When power fails, a robot joint is held by a pin that springs into the path of a toothed piece on the motor shaft. That piece is needed here.

- It sits loose on a 22 mm hub, between two friction washers of 22 x 26 mm pressed together with 105 N. It slips there at 0.75 N m, which protects the gears.
- The pin is hardened, 4 mm thick, parallel to the shaft and 22.05 mm from its axis. It starts 0.7 mm short of the piece and travels 2.2 mm.
- The pin needs 4 ms to drop, with the shaft at 18,000 degrees a second.
- The joint turns 1/100 as far as the shaft, and may sag by 1° at most before it is caught.
- Housing bore round it: 50 mm.
- Make 600 a year.

The tooth count is a balance. In 4 ms the shaft turns 72°. Four teeth of 3 mm leave 90° less 18° for tooth and pin, which is just those 72°. More teeth would bat the pin back. Fewer would break the limit on sag: a pin that lands on a tooth lets the shaft turn by up to one pitch, which is 90° / 100 = 0.9° at the joint, and would be 1.2° with three teeth.

The slip torque puts 0.75 / 0.022 = 34 N on one tooth. At its root, 8.75 mm inward, that bends a 3 x 1.52 mm section to about 130 MPa. Spring-hard 301 stainless takes this and resists denting by the hardened pin. It is laser-cut from sheet and tumbled.

A catch at full speed hits harder than the slip torque. The piece weighs 3.4 g and carries about 0.037 J at 18,000 degrees a second, while 34 N stores only 0.0002 J in a tooth. If one tooth took the whole blow, its root would see about 1,800 MPa, which would bend it for good. The disc and the other teeth flex too and ease this, but by how much is not known. So the teeth are not yet proven for such a catch: before a batch is cut, drop the pin at full speed on a sample, many times over, and check that no tooth has bent.

The sheet is 1.52 mm thick, matching the 1.5 mm by which the pin enters. Teeth reach a radius of 22.55 mm, just past the pin's centre. The 22.2 mm hole turns freely on the hub, and the 26.6 mm disc covers the friction washers.

CAD program (build123d, mm):

```python
"""Large star wheel. The brake's pin drops between its teeth when the power fails. It slips between its linings, so the pin stops only the star, and a hand can force the joint."""

import math
from dataclasses import dataclass
from build123d import *

PILOT = 1.5
KEY_LENGTH = 6
BEARING_FIT = 0.008
STAR = 1.52
BOARD = 1.6
COVER = 1.52
COVER_GAP = 4
STAR_TEETH = 4
STAR_TOOTH = 3
LINING_FRICTION = 0.3
OUTPUT_RING = (6.5, 1.2, 1.2)
MOUNT_FLANGE = 4


@dataclass(frozen=True)
class Module:
    name: str
    d: float  # over the reducer
    seat: float  # the link's bore round the motor
    output: float  # the turning ring
    spline: float  # the reducer's bore, for both pilots
    flange: float
    ring: float  # z of the fixed ring's front
    gear: float  # z of the reducer's back
    output_screws: tuple  # circle, thread, length, count
    mount_screws: tuple
    stator: float
    rotor: float
    stack: float  # over the windings
    shaft: tuple  # bore and outside of its bearings
    stem: tuple
    bore: float
    solenoid: tuple  # across, long, and the brake's pin
    slip: float  # N m at the joint, where the brake begins to slip
    port: float  # from the axis to the board's two ports
    ratio: int
    torque: tuple  # rated and peak, N m
    speed: int
    watts: int
    grams: tuple  # fixed ring, output ring, wave generator, stator, rotor, solenoid, pin

    body = property(lambda m: m.seat - 1.1)
    journal = property(lambda m: m.shaft[0] + BEARING_FIT)
    sleeve = property(lambda m: m.shaft[0] + 2)  # of the brake's hub, and the seal's track
    clutch = property(lambda m: m.shaft[0] + 6)  # over its linings and spring
    spring = property(lambda m: round(4000 * m.slip / m.ratio / (2 * LINING_FRICTION * (m.sleeve + m.clutch)) / 5) * 5)  # N on the two linings
    shoulder = property(lambda m: m.gear + MOUNT_FLANGE)  # z where it bears on the link
    mount_depth = property(lambda m: m.ring + m.mount_screws[2] - m.shoulder + m.mount_screws[1])  # of the link's tapped holes
    nose = property(lambda m: m.flange + 3)  # z of the motor shaft's front
    generator = property(lambda m: m.nose + 1)  # z of the groove for the wave generator's ring
    front_bearing = property(lambda m: m.gear + 1.5)
    motor = property(lambda m: m.gear + 7)
    split = property(lambda m: m.motor + m.stack + 3)  # z between front and rear housing
    rear_bearing = property(lambda m: m.split - PILOT)
    wall = property(lambda m: m.split + 1 + m.solenoid[1])  # z of the rear wall's back
    tail = property(lambda m: m.wall + 4.1)  # z of the motor shaft's back
    stem_end = property(lambda m: m.tail + OUTPUT_RING[1] + OUTPUT_RING[2])
    board = property(lambda m: m.wall + 8)
    cover = property(lambda m: m.board + BOARD + COVER_GAP)
    brake = property(lambda m: (m.body - m.solenoid[0]) / 2 - 0.2)  # radius of the brake's pin
    tie = property(lambda m: 5 * math.ceil((m.cover + COVER - m.split + 3.5) / 5))  # length of the screws that close the module
    tie_circle = property(lambda m: (m.body + m.stator) / 2)
    keys = property(lambda m: (m.nose + 4.5 + KEY_LENGTH / 2, m.motor + m.stack / 2))


LARGE = Module("Large", 70, 58.6, 56, 39.6, 4, 11, 26, (48, 4, 20, 8), (64, 3, 25, 12), 50, 31, 22, (20, 27), (12, 18), 9, (13, 12, 4), 75, 13, 100, (60, 120), 180, 264, (215, 165, 70, 165, 48, 9, 1))
m = LARGE

with BuildPart() as star:
    with BuildSketch():
        Circle(m.clutch / 2 + 0.3)
        with PolarLocations(0, STAR_TEETH, 180 / STAR_TEETH):
            RectangleRounded(m.brake + 0.5, STAR_TOOTH, 0.4, align=(Align.MIN, Align.CENTER))
        Circle(m.sleeve / 2 + 0.1, mode=Mode.SUBTRACT)
    extrude(amount=STAR)

result = star.part
```
